Needed: a lid for the strain wave gear in a robot's wrist that also carries the outer bearing of its input shaft. Heights are from the gear ring's outer face.

- Gear ring: 85 mm across, its rim free for 7 mm below the face, in a pocket of 90 mm. Twelve M4 screws on a 75 mm circle go through lid and ring.
- The gear's rotating hub is flush with the face, inside a 65 mm circle.
- Sealed ball bearing 12 × 24 × 6 mm, starting at 1 mm.
- A pulley's 15 mm hub reaches in to the bearing. The pulley itself begins at 8.5 mm and its belt at 9 mm.
- The belt pulls with 160 N at 13.5 mm. The shaft's other bearing lies at −26 mm.
- About 5,500 rpm; grease inside, dry belt outside.
- 400 a year.

By leverage the bearing here carries 160 × (13.5 + 26)/(4 + 26) = 211 N, which aluminium bears easily. What counts is that the shaft runs true to the gear. A skirt 3 mm long therefore fits over the ring's 85 mm rim, and skirt and bearing seat are turned in one chucking from 6061. The outside is 89 mm, free in the pocket.

Height is short. The plate is 4 mm thick, so the M4 heads end at 8 mm, 1 mm under the belt. Only a 30 mm boss round the bearing rises to 8 mm, 0.5 mm below the pulley.

Within the 65 mm circle the underside is relieved by 1 mm to clear the rotating hub. A shoulder with a 21 mm opening stops the bearing's outer ring and lets the pulley's hub through. The flat land seals with flange sealant, and the bearing's own seal shuts the middle.

The part in build123d (millimetres):

```python
"""Input cap."""

import math
from typing import NamedTuple
from build123d import *

LIGHT_GRIP = 0.012  # comes off a bore that holds a bearing under 30 across
POINT = 140  # drill point
PITCH = {3: 0.5, 4: 0.7, 5: 0.8, 6: 1, 8: 1.25, 10: 1.5}
TAP_DRILL = {3: 2.5, 4: 3.3, 5: 4.2, 6: 5, 8: 6.8, 10: 8.5}
CLEARANCE = {3: 3.4, 4: 4.5, 5: 5.5, 6: 6.6, 8: 9, 10: 11}


class Holes(NamedTuple):
    """Like holes in one face, whose normal points out of the metal."""
    face: Plane
    places: list
    d: float  # of the drill, the reamer or the thread
    depth: float
    kind: str = "drilled"  # or "tapped", "reamed"
    through: bool = False
    sink: tuple = ()  # counterbore: across, deep
    fine: float = 0  # pitch of a fine thread
    runout: float = 1  # so much deeper than a reamer its drill goes; in a jig both go to one stop
    point: float = POINT
    cone: float = 0  # countersink of 90 degrees, across

    @property
    def pitch(self):
        return self.fine or PITCH[self.d]

    @property
    def pilot(self):
        """Diameter and full depth of the drill."""
        if self.kind == "tapped":
            return self.d - self.fine if self.fine else TAP_DRILL[self.d], self.depth + (0 if self.through else 3 * self.pitch)
        if self.kind == "reamed":
            return round(self.d) - (0.2 if self.d < 13 else 0.25), self.depth + (0 if self.through else self.runout)
        return self.d, self.depth


def polar(r, angle):
    return r * math.cos(math.radians(angle)), r * math.sin(math.radians(angle))


def ring(d, count, start=None):
    """Places on a bolt circle, which straddle the axes unless a start angle is given."""
    return [polar(d / 2, (180 / count if start is None else start) + 360 * k / count) for k in range(count)]


SET_RING = (85, 10)
SET_SCREWS = (75, 12)
CASE_FLANGE = (90, 8)
CASE_BORE = 65
SET_LIP = 3
INPUT_BEARING = (12, 24, 6)
INPUT_COLLAR = (15, 1)
INPUT_CAP = (89, 4)
INPUT_CAP_BOSS = 30
INPUT_BEARING_Z = SET_RING[1] + INPUT_COLLAR[1]
CASE_THREADS = Holes(Plane.XY, ring(*SET_SCREWS, 0), 4, CASE_FLANGE[1], "tapped", True)
INPUT_CAP_HOLES = Holes(Plane.XY.offset(SET_RING[1] + INPUT_CAP[1]), CASE_THREADS.places, CLEARANCE[4], INPUT_CAP[1], through=True)


def turned(profile, plane=Plane.XY, mode=Mode.ADD, radii=0):
    """Revolves a profile (radius, height), whose corners may be rounded, about the plane's normal."""
    section = plane.location * Plane.XZ.location * outline(profile, radii)
    return revolve(section, Axis(plane.origin, plane.z_dir), mode=mode)


def drill(*tables):
    for holes in tables:
        d, depth = holes.pilot
        sink_r, sink_depth = (holes.sink[0] / 2, holes.sink[1]) if holes.sink else (holes.d / 2, max(holes.cone - holes.d, 0) / 2)
        profile = [(0, 0), (holes.cone / 2 or sink_r, 0), (sink_r, -sink_depth)]
        if holes.depth:
            tip = 0 if holes.through else d / 2 / math.tan(math.radians(holes.point / 2))
            profile += [(holes.d / 2, -sink_depth), (holes.d / 2, -holes.depth)]
            profile += [(0, -depth)] if holes.through else [(d / 2, -holes.depth), (d / 2, -depth), (0, -depth - tip)]
        else:
            profile += [(0, -sink_depth)]
        tool = turned(list(dict.fromkeys(profile)), mode=Mode.PRIVATE)
        add([holes.face.location * Pos(*place) * tool for place in holes.places], mode=Mode.SUBTRACT)


def outline(corners, radius=0):
    """A polygon with rounded corners; radius is one number, or one for each corner."""
    radii = radius if isinstance(radius, (list, tuple)) else [radius] * len(corners)
    with BuildSketch() as sketch:
        area = sum(a[0] * b[1] - a[1] * b[0] for a, b in zip(corners, corners[1:] + corners[:1]))
        Polygon(*corners[::1 if area > 0 else -1], align=None)
        for corner, r in zip(corners, radii):
            if r:
                fillet(sketch.vertices().sort_by_distance((*corner, 0))[0], r)
    return sketch.sketch


def input_cap_profile():
    """It is centred by the circular spline (the gear ring) and laid on it with flange sealant; its sealed bearing shuts the grease in.
    z = 0 is the ring's inner face, so the outer face, from which the brief measures, lies at z = 10; the belt is above."""
    r, skirt, boss, seat, face = INPUT_CAP[0] / 2, SET_RING[0] / 2, INPUT_CAP_BOSS / 2, (INPUT_BEARING[1] - LIGHT_GRIP) / 2, SET_RING[1]
    low, top, shoulder = face - SET_LIP, face + INPUT_CAP[1], INPUT_BEARING_Z + INPUT_BEARING[2]
    return [(r, low), (skirt + 0.5, low), (skirt, low + 0.5), (skirt, face), (CASE_BORE / 2, face), (CASE_BORE / 2, INPUT_BEARING_Z), (seat + 0.5, INPUT_BEARING_Z), (seat, INPUT_BEARING_Z + 0.5), (seat, shoulder),
            (seat - 1.5, shoulder), (seat - 1.5, shoulder + 1), (boss, shoulder + 1), (boss, top), (r - 0.5, top), (r, top - 0.5)]


with BuildPart() as cap:
    turned(input_cap_profile())
    drill(INPUT_CAP_HOLES)

result = cap.part
```
